When a vacuum interrupter opens, its arc throws metal vapour about. Near each end of the vessel the joint between ceramic tube and metal end wall must be shaded from it. Distances are from the inner face of the end wall.

- End wall: flat inside to 112 mm across.
- Ceramic tube: bore 113 mm, beginning at 14.5 mm. Shade at least its first 15 mm.
- A bellows 56 mm across stands in the middle of the end wall.
- A central shield, 96 mm outside at its end and at another potential, begins at 45.5 mm; keep 10 mm away from it.
- Joined in a vacuum furnace; must give off no gas afterwards.
- 900 a year.

A cup standing on the end wall shades the joint with its side. It is 32 mm high, so it covers the joint and the first 17.5 mm of ceramic, and its rim stops 13.5 mm short of the central shield.

At 108 mm outside it stands 2.5 mm inside the tube and never touches the ceramic, so its greater shrinkage can't crack the tube. That allows ordinary 304 stainless, which survives the furnace and stays clean in vacuum.

The floor is opened to 80 mm. That leaves 12 mm all round the bellows and a ring about 10 mm wide that lies flat on the end wall for brazing.

It carries no load, so 1 mm sheet is enough. Spinning forms it in one stage over a plain former.

CAD program (FreeCAD, mm):

```python
"""End shield."""

import FreeCAD as App
import Part
from FreeCAD import Vector

CUP_BEND = 3.5


def rounded_cylinder(radius, bottom, top, bend):
    """A cylinder about z with its bottom edge rounded."""
    body = Part.makeCylinder(radius, top - bottom, Vector(0, 0, bottom))
    rim = [e for e in body.Edges if abs(e.CenterOfMass.z - bottom) < 1e-4]
    return body.makeFillet(bend, rim)


hole = 80
d = 108
height = 32
t = 1

r = d / 2
outside = rounded_cylinder(r, 0, height, CUP_BEND + t)
inside = rounded_cylinder(r - t, t, height, CUP_BEND)
opening = Part.makeCylinder(hole / 2, height, Vector(0, 0, -height / 2))

result = outside.cut(inside).cut(opening)
Part.show(result)
```
